Two 6005 ball bearings carry a swinging tower. A lock nut clamps their inner rings on a 25 mm spindle, with about 2 kN. Something must stand between those rings, or the nut would load the balls.

Datum: the lower shoulder of the bearing housing. The upper shoulder is 56 mm above it; the outer rings sit against these two faces. The housing's bore between them is 42 mm. The inner rings are 32 mm across at their faces.

The spacer turns with the spindle, slowly and indoors. It is slid on by hand during assembly. One per instrument, 1,000 a year.

Length is what matters: the spacer must match the housing's 56 mm between shoulders, so that the clamped inner rings stand as far apart as the outer ones. A plain tube does it, turned from 6061-T6 bar and faced to that distance.

The bore is 25.2 mm, so it slides over the spindle without fitting tightly. The outside is 30 mm, which stays on the inner rings' 32 mm faces and 6 mm clear of the still housing all round.

That leaves a 2.4 mm wall and 208 mm² of section. At 2 kN the stress is 9.6 MPa and the tube shortens by 9.6 x 56/69,000 = 0.008 mm. Aluminium is stiff enough here, and easy to face.

CAD program (CadQuery, mm):

```python
"""Bearing spacer. Lets the lock nut clamp the inner rings without loading the balls.

Drawn about the spindle's axis, z up; the housing's lower shoulder is at z = 50.
"""

import cadquery as cq

DRIVE_Z = 38
HOUSING_TOP = 118
BEARING = (25, 47, 12)

result = (
    cq.Workplane("XY", origin=(0, 0, DRIVE_Z + BEARING[2]))
    .circle(15)
    .circle(BEARING[0] / 2 + 0.1)
    .extrude(HOUSING_TOP - DRIVE_Z - 2 * BEARING[2])
)
```
